- The part ties together the sloping upper edges of two plates that form a leg carrier on a wire saw.
- Coordinates from the carrier's lower pin: x outward, z up, mm.
- Plates: 10 mm thick, inner faces 240 mm apart, upper edge straight from (440, 415) to (925, 700).
- Between them swings a link, 125 mm wide, on a pin at (480, 335). It points upward and leans outward by up to 17° from plumb; keep 10 mm clear.
- A level cross plate lies below, at z = 390 from x = 800 to 985.
- A guide roller, 90 mm in diameter, lies across between the plates at (965, 643) and goes in from above.
- With the head laid flat and the leg run out, the carrier is twisted about x by 7 kNm.
- Yearly need: 12.

The link's sweep sets where this plate may begin. I start it at (615, 500), where its nearest corner stays 16 mm from the link at full lean. From there it follows the edge up to (890, 662), which makes it 319 mm long and leaves 30 mm to the roller. It is 240 mm wide to meet both plates.

From x = 800 to 890 it forms a closed cell with the cross plate below. At x = 800 that cell is about 219 mm high and 250 mm deep. Even if it took the whole 7 kNm, the shear flow would be 7,000,000 / (2 × 54,750) = 64 N/mm, or 11 MPa in a 6 mm plate. From x = 615 to 800 the cross plate is missing, so there the roof only ties the two edges and this sum doesn't cover it.

A laser-cut rectangle of S355 does the job with no bends or holes. Its upper face lies about 12 mm inside the plates' edges, so a fillet weld fits along each side.

The part in build123d (millimetres):

```python
"""Carrier roof, drawn flat about its own centre: x runs up the slope, y from plate to plate, z through the thickness."""

import math
from build123d import *

def polar(length, angle, about=(0, 0)):
    return (about[0] + length * math.cos(math.radians(angle)), about[1] + length * math.sin(math.radians(angle)))


def grid(dx, dy, about=(0, 0)):
    return [(about[0] + i * dx / 2, about[1] + j * dy / 2) for i in (-1, 1) for j in (-1, 1)]


FRONT_Y, REAR_Y, FACE_T = 170, 430, 10  # outer faces of frame and carriers
GAP = REAR_Y - FRONT_Y - 2 * FACE_T
WEB_T = 6
BRACE_START = (-60, -160)
BRACE_SLOPE = -11.5


def on_brace(along, up):
    return polar(up, BRACE_SLOPE + 90, polar(along, BRACE_SLOPE, BRACE_START))


CARRIER_WEBS = {"Carrier keel": (on_brace(150, 24), on_brace(850, 24)), "Carrier deck": ((110, 6), (985, 6)),
                "Carrier roof": ((615, 500), (890, 662)), "Carrier lintel": ((800, 390), (985, 390))}


def profile(corners):
    """A flat outline with its corner radii."""
    points = [c[:2] for c in corners]
    clockwise = sum(a[0] * b[1] - a[1] * b[0] for a, b in zip(points, points[1:] + points[:1])) < 0
    with BuildSketch() as sketch:
        Polygon(*(points[::-1] if clockwise else points), align=None)
        for x, y, *radius in corners:
            if radius:
                fillet(sketch.vertices().sort_by_distance((x, y, 0))[0], radius[0])
    return sketch.sketch


def oblong(length, width, radius=0, about=(0, 0)):
    a, b, c, d = grid(length, width, about)
    return [(*p, radius) if radius else p for p in (a, c, d, b)]


def plate(thickness, outline, holes=(), windows=()):
    """A flat piece about its middle plane; holes are (diameter, centres)."""
    with BuildPart() as piece:
        extrude(profile(outline), amount=thickness / 2, both=True)
        for window in windows:
            extrude(profile(window), amount=thickness, both=True, mode=Mode.SUBTRACT)
        for diameter, centres in holes:
            with Locations(*centres):
                Hole(diameter / 2)
    return piece.part


ends = CARRIER_WEBS["Carrier roof"]
width = GAP
thickness = WEB_T

result = plate(thickness, oblong(math.floor(math.dist(*ends)), width))
```
